Under each front arm of a 164 g folding drone, a cover closes the wiring channel and holds the aircraft off the ground, also after a 1 m fall. Taking the motor's axis and the arm's lower edge as datum, x outward, the arm has a 20.5 mm round pod and a 10 mm wide beam, 8 mm wide inside, whose edge starts to rise at x −59.4. Its 3.6 mm screw bosses end at z −1.4 at (1.7, ±6.3), and a 3.4 mm one at z 1.6 at (−46, 0). The ground is at z −31.6. A rubber foot 1.5 mm high with a 4.2 mm square stem goes between cover and ground. A propeller guard pushes in from outside, along x, on a tongue 8 mm wide and 3 mm high, and must stay in by grip alone. The pod's rim and two ribs inside the pod, at y ±2.6, end at z 0 and are the roof over this tongue. Two per aircraft make 200,000 a year.

Leg, guard socket and cover can be one ABS moulding, because all three open upward or downward. A separate leg would add a joint where a fall hits hardest.

The leg is square, 7.8 mm at the top and 5.8 mm at the foot, with walls of about 1 mm. Its hollow widens upward into the cup under the pod, so the core that forms the cup forms the leg too. At the tip the hollow is 3.8 mm across and squeezes the foot's stem by 0.4 mm.

The guard's socket is 8.2 x 3.1 mm, with two crush ribs 7.8 mm apart that grip the 8 mm tongue. Its side walls run inward and tie the cup's floor to its rim.

Screw heads sit in sunk wells. Four short ribs, 7.8 mm over their outer faces, locate the strip inside the beam. A fall bends the leg most where it meets the underside of the cup, and in a sharp corner there ABS would crack first. That corner therefore has a radius of 0.5 mm all round; the screw wells leave 0.7 mm for it. The fall is still to be tested.

CAD program (build123d, mm):

```python
"""Front arm cover."""

import math
from build123d import *

WALL = 1.1
THIN = 1.0
DRAFT = 1.0
CLEAR_D = 1.9
WELL_D = 5.6
WELL_BORE = 3.6
WELL_FLOOR = 1.0
ARM_REACH = 74.8
FRONT_PIVOT = (20.0, -31.8, 31.6)
ARM_W = 10.0
TONGUE_Z = 2.5
RAMP_START = 12.2
RAMP_END = 15.4
POD_D = 20.5
POD_CUP = 4.2
POD_SCREWS, BEAM_SCREW, POD_SEAT, BEAM_SEAT = [(1.7, 6.3), (1.7, -6.3)], (-46, 0), -2.4, 0.6  # from the motor's axis
GUARD_W, GUARD_H, GUARD_END, GUARD_CRUSH = 8.2, 3.1, 4.0, 0.2  # socket for the 8 x 3 tongue of a propeller guard
LEG_X, LEG_TOP, LEG_TIP, LEG_R, FOOT_H = 4.9, 7.8, 5.8, 1.7, 1.5
LEG_ROOT_R = 0.5  # where the leg meets the underside of the cup


def slope(degrees):
    return math.tan(math.radians(degrees))


def oblong(width, length, radius=0.0, x=0.0, y=0.0):
    return [(x + a * width / 2, y + b * length / 2, radius) for a, b in ((-1, -1), (1, -1), (1, 1), (-1, 1))]


def outline(corners, inset=0.0, plane=Plane.XY):
    """The face inside counter-clockwise corners (x, y, radius), moved in by inset."""
    ends = []
    for k, (x, y, radius) in enumerate(corners):
        here = Vector(x, y)
        come = (here - Vector(*corners[k - 1][:2])).normalized()
        go = (Vector(*corners[(k + 1) % len(corners)][:2]) - here).normalized()
        turn = math.atan2(come.cross(go).Z, come.dot(go))
        inward = Vector(-come.Y - go.Y, come.X + go.X).normalized()
        here += inward * (inset / math.cos(turn / 2))
        if radius:
            r = math.copysign(max(radius - inset * math.copysign(1, turn), 0.3), turn)
            reach = r * math.tan(turn / 2)
            ends.append((here - come * reach, here + inward * (r / math.cos(turn / 2) - r), here + go * reach))
        else:
            ends.append((here,))
    edges = []
    for k, points in enumerate(ends):
        if len(points) == 3:
            edges.append(Edge.make_three_point_arc(*points))
        edges.append(Edge.make_line(points[-1], ends[(k + 1) % len(ends)][0]))
    return plane * Face(Wire(edges))


def stack(corners, *levels, plane=Plane.XY):
    """One outline lofted straight through levels (height, inset): drafted walls and bevels."""
    with BuildPart() as lofted:
        loft([outline(corners, inset, plane.offset(height)) for height, inset in levels], ruled=True)
    return lofted.part


def drafted(corners, start, end, inset=0.0, draft=DRAFT, plane=Plane.XY):
    """A prism that narrows from start toward end."""
    return stack(corners, (start, inset), (end, inset + abs(end - start) * slope(draft)), plane=plane)


def block(x0, x1, y0, y1, z0, z1):
    return Solid.make_box(abs(x1 - x0), abs(y1 - y0), abs(z1 - z0), Plane((min(x0, x1), min(y0, y1), min(z0, z1))))


def peg(x, y, start, end, d, draft=0.0, plane=Plane.XY):
    """A round post or hole, d across at start and wider by its draft toward end."""
    seat = Plane(plane.from_local_coords((x, y, start)), z_dir=plane.z_dir * math.copysign(1, end - start))
    length = abs(end - start)
    return Solid.make_cone(d / 2, d / 2 + length * slope(draft), length, seat) if draft else Solid.make_cylinder(d / 2, length, seat)


def well(x, y, mouth, seat, plane=Plane.XY):
    """A sunk screw seat: its cup, and the holes for head and shank."""
    top = seat + math.copysign(WELL_FLOOR, seat - mouth)
    past = mouth - math.copysign(0.5, seat - mouth)
    holes = [peg(x, y, seat, past, WELL_BORE, DRAFT, plane), peg(x, y, seat, top, CLEAR_D, 0, plane)]
    return peg(x, y, top, mouth + math.copysign(0.5, seat - mouth), WELL_D, DRAFT, plane), holes


ARM_EDGE = [(-20, TONGUE_Z), (RAMP_START, TONGUE_Z), (RAMP_END, 0), (110, 0)]
COVER_EDGE = [(x - ARM_REACH, z) for x, z in ARM_EDGE]
leg = True

strip = lambda x, z, t: Face(Wire.make_polygon([(x, y * (ARM_W / 2 - inset), z - dz) for y, inset, dz in ((-1, 0.7, t), (1, 0.7, t), (1, 0, t - 0.5), (1, 0, 0), (-1, 0, 0), (-1, 0, t - 0.5))]))
socket = [(0, -GUARD_W / 2 - THIN, 0), (POD_D / 2, -GUARD_W / 2 - THIN, 0), (POD_D / 2, GUARD_W / 2 + THIN, 0), (0, GUARD_W / 2 + THIN, 0)]
outside = peg(0, 0, -POD_CUP, 0, POD_D + 4) - peg(0, 0, -POD_CUP, 0, POD_D - 3.4, 25)  # what stands inside keeps within the cup's bevel
with BuildPart() as cover:
    loft([strip((COVER_EDGE[1][0] + COVER_EDGE[2][0]) / 2, TONGUE_Z / 2, 1.6), strip(COVER_EDGE[2][0], 0, WALL), strip(-POD_D / 2 + 2, 0, WALL)], ruled=True)
    with BuildSketch(Plane.XZ):
        Polygon((0, -POD_CUP), (POD_D / 2 - 1.5, -POD_CUP), (POD_D / 2 - 0.2, -POD_CUP + 1.8), (POD_D / 2, 0), (0, 0), align=None)
    revolve(axis=Axis.Z)
    add(drafted(socket, 0, -POD_CUP) & peg(0, 0, 0, -POD_CUP, POD_D - 0.04, -2))
    if leg:
        add(stack(oblong(LEG_TOP, LEG_TOP, LEG_R, LEG_X), (-POD_CUP + 0.2, 0), (FOOT_H - FRONT_PIVOT[2], (LEG_TOP - LEG_TIP) / 2)))
        root = cover.edges().filter_by(lambda edge: abs(edge.center().Z + POD_CUP) < 0.01 and max(abs(edge.center().X - LEG_X), abs(edge.center().Y)) < LEG_TOP / 2 + 0.1)
        fillet(root, LEG_ROOT_R)  # a fall bends the leg most here
    with BuildSketch(Plane.XZ):
        Polygon((0, WALL - POD_CUP), (POD_D / 2 - 2.1, WALL - POD_CUP), (POD_D / 2 - 1.2, -POD_CUP + 2.2), (POD_D / 2 - 1.05, 0), (0, 0), align=None)
    revolve(axis=Axis.Z, mode=Mode.SUBTRACT)
    add(block(GUARD_END, POD_D, -GUARD_W / 2, GUARD_W / 2, -GUARD_H, 1), mode=Mode.SUBTRACT)
    if leg:  # hollow
        add(stack(oblong(LEG_TOP, LEG_TOP, LEG_R, LEG_X), (-POD_CUP + 1.5, THIN - 0.04), (FOOT_H - FRONT_PIVOT[2], (LEG_TOP - LEG_TIP) / 2 + THIN)), mode=Mode.SUBTRACT)
    for side in (1, -1):  # the socket's walls run inward and tie the floor to the rim
        add(drafted(oblong(4.8, WALL, 0, 6.4, side * (GUARD_W + WALL) / 2), 0, -GUARD_H - 0.2, 0.03, -0.55) - outside)
        add(peg(GUARD_END + 2, side * (GUARD_W / 2 - GUARD_CRUSH + 0.5), 0, -GUARD_H - 0.2, 1))  # a crush rib that grips the tongue
    wells = [*(well(x, y, -POD_CUP, POD_SEAT) for x, y in POD_SCREWS), well(*BEAM_SCREW, -WALL, BEAM_SEAT)]
    add([cup - outside for cup, _ in wells])
    with BuildSketch():  # ribs that locate it between the arm's walls
        with Locations((-33, 0)), GridLocations(16, ARM_W - 2 * THIN - WALL - 0.2, 2, 2):
            Rectangle(6, WALL)
    extrude(amount=1.2)
    add([hole for _, holes in wells for hole in holes], mode=Mode.SUBTRACT)

result = cover.part
```
